- Links a switch's main shaft to its position pointer, so that the pointer shows the contacts.
- It turns on a 12 mm bush in line with the main shaft. A 10 mm finger on that shaft's lever, 200 mm above the axis, drives it 18° each way.
- The pointer's yoke turns about a second axis, 100 mm above the first. It must turn 28° each way, driven by an 8 mm pin on the rocker that slides in the yoke's slot.
- A fixed boss, 36 mm across, stands on the yoke's axis and passes through the rocker's plane.
- Depth: 9 mm between the mechanism plate and the yoke.
- Level with the boss, a fixed box stands 70 to 160 mm to one side; the other side is free, save for a 34 mm disc centred 118 mm out and 45 mm lower. An 18 mm pin passes 25 mm below the first axis. On each side a fixed block, 36 x 16 mm, is centred 95 mm out and 9 mm above that axis; its long side leans 28° inward.
- Load: the pointer's friction and inertia.
- In SF6, without service; 500 a year.

A straight lever from pivot to finger would run into the boss. The rocker is therefore a C that reaches round it. Its curved opening has a mean radius of 100 mm and is 42 mm wide, which leaves 3 mm beside the boss over the whole swing. The bow is 20 mm wide where it passes the opening's end and lies on the free side; on the other it would strike the box.

The pin's radius turns 18° into 28°: 100 x sin 28° / sin 46° = 65.3 mm above the pivot.

At the top an open slot, 10.2 mm wide, takes the finger. It passes on the turning but lets the finger shift along it, so the two axes need not line up exactly.

The load is light, so 4 mm plate will do, and it fits the 9 mm gap. It is laser-cut from 304, which needs no coating in the gas; the holes for bush and pin are drilled and reamed.

CAD program (OpenSCAD, mm):

```openscad
// Rocker.

$fn = 240;

FORK_R = 100;  // the main shaft lies FORK_R under the yoke's axis and swings SWING each way
SWING = 18;
THROW = 28;  // the yoke's swing each way
LEVER_R = 200;
BOSS_D = 36;
ROCKER_T = 4;
ROCKER_W = 28;
ROCKER_PIVOT = 12;
ROCKER_PIN_D = 8;
ROCKER_FINGER = 10;
ROCKER_R = FORK_R * sin(THROW) / sin(THROW + SWING);

w = ROCKER_W / 2;
top = LEVER_R + 10;
gap = BOSS_D + 6;
bow = -FORK_R * sin(SWING) - gap / 2 - 20;

function unit(v) = v / norm(v);

function arc(centre, r, start, sweep) =
    let (n = ceil($fn * abs(sweep) / 360))
    [for (i = [0:n]) centre + r * [cos(start + sweep * i / n), sin(start + sweep * i / n)]];

// The arc that rounds corner b between its neighbours a and c.
function rounded(a, b, c, r) =
    let (
        u = unit(a - b),
        v = unit(c - b),
        half = acos(u * v) / 2,
        centre = b + unit(u + v) * r / sin(half),
        start = b + u * r / tan(half) - centre,
        turn = sign(u[1] * v[0] - u[0] * v[1])
    )
    arc(centre, r, atan2(start[1], start[0]), turn * (180 - 2 * half));

// A polygon; the third number rounds that corner.
module outline(corners) {
    n = len(corners);
    xy = [for (c = corners) [c[0], c[1]]];
    polygon([
        for (i = [0:n - 1])
            each rounded(xy[(i + n - 1) % n], xy[i], xy[(i + 1) % n], corners[i][2])
    ]);
}

// A slot that hangs under the origin and curves about it.
module curved_slot(radius, half_angle, width) {
    a = -90 - half_angle;
    b = -90 + half_angle;
    polygon(concat(
        arc([0, 0], radius + width / 2, a, b - a),
        arc(radius * [cos(b), sin(b)], width / 2, b, 180),
        arc([0, 0], radius - width / 2, b, a - b),
        arc(radius * [cos(a), sin(a)], width / 2, a + 180, 180)
    ));
}

linear_extrude(ROCKER_T)
    difference() {
        outline([
            [w, -w, 12],
            [w, top, 3],
            [-w, top, 3],
            [-w, FORK_R + 65, 20],
            [bow, FORK_R + 15, 20],
            [bow, FORK_R - 28, 20],
            [-w / 2, -w, 12]
        ]);
        rotate(180)
            curved_slot(FORK_R, SWING, gap);
        hull()
            for (y = [LEVER_R - 2, top + 2])
                translate([0, y])
                    circle(d = ROCKER_FINGER + 0.2);
        circle(d = ROCKER_PIVOT);
        translate([0, ROCKER_R])
            circle(d = ROCKER_PIN_D);
    }
```
